- Conductor for the left pole, from a meter socket to a plug-in breaker: 125 A continuous, 240 V between poles.
- Datum: the box's centreline, the outer face of its back, and the lower face of the copper strap that feeds the bar.
- Strap: 24 x 22 mm, centred 36.5 mm left, 46 to 68 mm from the back. It has two M4 threads, 51.75 and 62.25 mm from the back.
- Breaker: clips onto an upright stab 2.5 mm thick, centred 12.7 mm left, 15.5 to 35.5 mm from the back, ending 79 mm below the datum.
- An insulating sheet 60.5 mm below the datum guides the stab in a slot 3.2 x 21 mm.
- Earthed metal: the back, 1.5 mm thick, and a shelf edge 58 mm from the back, 62.5 mm below the datum. Keep 12.7 mm from both.
- The right pole is a mirror image about the centreline. Keep 19 mm from it.
- 20,000 a year.

The strap and the stab differ in all three directions: the stab is lower, nearer the centre and further back. Bends can supply the first two. The step back is cut into the flat outline instead, so every bend has a parallel axis and a brake can make them.

The thickness is 2.5 mm throughout, as the breaker's clips require. The stab is 20 mm wide and carries 125 / (20 x 2.5) = 2.5 A/mm². The upper part is 22 mm wide, to cover the strap's depth.

The step's front edge starts to slope 38 mm below the strap, high enough to pass the earthed shelf's edge at 15 mm. The stab stands 14 mm off the back and 25.4 - 2.5 = 22.9 mm from the other pole.

Two 4.5 mm holes take the screws into the strap, so the bar can't pivot on one. The inside bend radius equals the thickness.

Bent the opposite way, the same blank makes the right pole, so one blanking die serves both. The bar is tinned after bending.

The part in FreeCAD (millimetres):

```python
"""Left bar. Heights (y) count from the bottom of the box, 263 mm below the strap's lower face, and depths (z) from the outer face of the box's back."""

import math

import FreeCAD as App
import Part
from FreeCAD import Vector

SHEET = 1.5  # thickness of the box's back
CLEAR = {4: 4.5, 5: 5.5}
LIVE_GAP = 14
SOCKET_HEIGHT, JAW_X, JAW_Y = 319, 73 / 2, 76 / 2
STRAP_DROP = 18
BAR_T, BAR_W, BAR_FRONT, BAR_END_X, BAR_BEND_X = 2.5, 22, 68, 45, 22.5
BAR_TOP = SOCKET_HEIGHT - JAW_Y - STRAP_DROP
BAR_KNEE, BAR_SHOULDER, BAR_SLOPE, STAB_END = 243, 225, 21, 184
BAR_SCREW_DEPTHS = [BAR_FRONT - BAR_W / 2 + d for d in (-5.25, 5.25)]
STAB_X, STAB_W = 25.4 / 2, 20  # two-pole plug-in breaker, 1 inch a pole and 3 inches long
STAB_BACK = SHEET + LIVE_GAP


def rounded_face(points, radii):
    """A polygon with a radius at each corner, 0 for a sharp one."""
    starts, ends, arcs = [], [], []
    for i, (p, r) in enumerate(zip(points, radii)):
        if r == 0:
            starts.append(p)
            ends.append(p)
            arcs.append(None)
            continue
        a = (points[i - 1] - p).normalize()
        b = (points[(i + 1) % len(points)] - p).normalize()
        half = a.getAngle(b) / 2
        start, end = p + a * (r / math.tan(half)), p + b * (r / math.tan(half))
        middle = p + (a + b).normalize() * (r / math.sin(half) - r)
        starts.append(start)
        ends.append(end)
        arcs.append(Part.Arc(start, middle, end).toShape())
    edges = []
    for i, arc in enumerate(arcs):
        if arc:
            edges.append(arc)
        edges.append(Part.makeLine(ends[i], starts[(i + 1) % len(points)]))
    return Part.Face(Part.Wire(edges))


def make_right_bar():
    top, back, stab_front = BAR_TOP - BAR_T / 2, BAR_FRONT - BAR_W, STAB_BACK + STAB_W
    crook = BAR_KNEE - 2 * BAR_T

    # the strip's outline, with its bends round the same centres on both sides
    half_t = BAR_T / 2
    bend = math.atan2(top - BAR_KNEE, BAR_BEND_X - STAB_X)
    bend_shift = half_t * math.tan(bend / 2)
    knee_shift = half_t * math.tan((math.pi / 2 - bend) / 2)
    outline = [
        Vector(BAR_END_X, top + half_t, 0),
        Vector(BAR_BEND_X - bend_shift, top + half_t, 0),
        Vector(STAB_X - half_t, BAR_KNEE + knee_shift, 0),
        Vector(STAB_X - half_t, STAB_END, 0),
        Vector(STAB_X + half_t, STAB_END, 0),
        Vector(STAB_X + half_t, BAR_KNEE - knee_shift, 0),
        Vector(BAR_BEND_X + bend_shift, top - half_t, 0),
        Vector(BAR_END_X, top - half_t, 0),
    ]
    outer, inner = 2 * BAR_T, BAR_T
    strip = rounded_face(outline, [0, outer, outer, 0, 0, inner, inner, 0])
    bar = strip.extrude(Vector(0, 0, BAR_FRONT))

    # the bar steps back to the breaker's clips
    side = [Vector(0, y, z) for y, z in (
        (BAR_TOP, back), (BAR_TOP, BAR_FRONT), (BAR_SHOULDER, BAR_FRONT), (BAR_SHOULDER - BAR_SLOPE, stab_front),
        (STAB_END, stab_front), (STAB_END, STAB_BACK), (crook - BAR_SLOPE, STAB_BACK), (crook, back))]
    side_face = rounded_face(side, [0, 0] + [BAR_T] * 6)
    bar = bar.common(side_face.extrude(Vector(BAR_END_X, 0, 0)))

    holes = [Part.makeCylinder(CLEAR[4] / 2, BAR_T, Vector(JAW_X, top - half_t, d), Vector(0, 1, 0))
             for d in BAR_SCREW_DEPTHS]
    return bar.cut(holes).removeSplitter()


result = make_right_bar().mirror(Vector(0, 0, 0), Vector(1, 0, 0))
Part.show(result)
```
